At the elbow of a welding robot a servo motor sticks out of the housing's side. It needs a cover that keeps dust and spatter off the motor's end and its plugs.

Measured from the housing's flat face and the motor's axis:

- the face is about 200 mm across, with a 160 mm opening;
- four M4 threads, 9 mm deep, lie on a 180 mm circle at 45° to the upright;
- the brake, 72 mm in diameter, reaches 42 mm out;
- the encoder, 50 mm wide, reaches 68 mm out;
- two plugs reach 46 mm from the axis, within 35 mm of the face.

Nothing may touch the motor. The part carries no load, must come off for service, and is needed 300 times a year.

The motor gets narrower outward, so the cover does too: 196 mm across at the foot, a cone to 172 mm at a height of 56, then a 45° shoulder to the flat top at 78 mm. The cone's slope of 12° is ample draft for moulding. The wall is 2.5 mm at the foot and the top, and thickens to 3.5 mm in the shoulder. The inside is 75.5 mm deep, which leaves 7.5 mm over the encoder.

I mould it in black ABS, since it bears nothing and a shell this deep comes out in one piece. The foot lands on the housing's face outside the 160 mm opening. Four pockets, 9 mm wide and open outward, bring the M4 heads down to a 2.5 mm floor, so short M4×10 screws reach 7.5 mm into the housing. One side is cut by a sloping flat, which still clears brake and encoder.

CAD program (CadQuery, mm):

```python
"""J3 cover."""

import math
import cadquery as cq

DRAFT = 2
CLEAR = {3: 3.4, 4: 4.5, 5: 5.5, 6: 6.6, 8: 9, 10: 11, 12: 13.5, 24: 26}
J3_COVER = [(0, 0), (98, 0), (86, 56, 8), (64, 78, 6), (0, 78)]
J3_COVER_LEAN = math.radians(32)
J3_COVER_FLAT = cq.Plane(
    origin=(0, -50, 78),
    xDir=(1, 0, 0),
    normal=(0, -math.cos(J3_COVER_LEAN), math.sin(J3_COVER_LEAN)),
)
J3_COVER_SPOTS = 90  # radius of the four screws
COVER_WALL, NOTCH_D = 2.5, 9


def outline(points):
    """A closed outline through points (x, y) or (x, y, corner radius)."""
    corners = [p[:2] for p in points]
    sketch = cq.Sketch().polygon(corners + corners[:1])
    for x, y, radius in (p for p in points if len(p) == 3):
        nearest = cq.selectors.NearestToPointSelector((x, y, 0))
        sketch = sketch.reset().vertices(nearest).fillet(radius)
    return sketch.reset()


def turned(profile):
    """Revolves a profile of (radius, height) about the z axis."""
    return cq.Workplane("XZ").placeSketch(outline(profile)).revolve(360, (0, 0, 0), (0, 1, 0))


def notches(radius, d, floor, height):
    """Drafted screw pockets that open outward."""
    return (
        cq.Workplane("XY", origin=(0, 0, floor))
        .polarArray(radius + 15, 45, 360, 4)
        .slot2D(d + 30, d)
        .extrude(height, taper=-DRAFT)
    )


def j3_cover_form(wall=0):
    body = turned([(max(r - wall, 0), max(z - wall, 0), *corner) for r, z, *corner in J3_COVER])
    beyond_flat = cq.Workplane(J3_COVER_FLAT).workplane(offset=-wall).rect(400, 400).extrude(200)
    pockets = notches(J3_COVER_SPOTS, NOTCH_D + 2 * wall, -1 if wall else COVER_WALL, J3_COVER[-1][1])
    return body.cut(beyond_flat).cut(pockets)


screw_holes = (
    cq.Workplane("XY")
    .polarArray(J3_COVER_SPOTS, 45, 360, 4)
    .circle(CLEAR[4] / 2)
    .extrude(COVER_WALL)
)

result = j3_cover_form().cut(j3_cover_form(COVER_WALL)).cut(screw_holes)
```
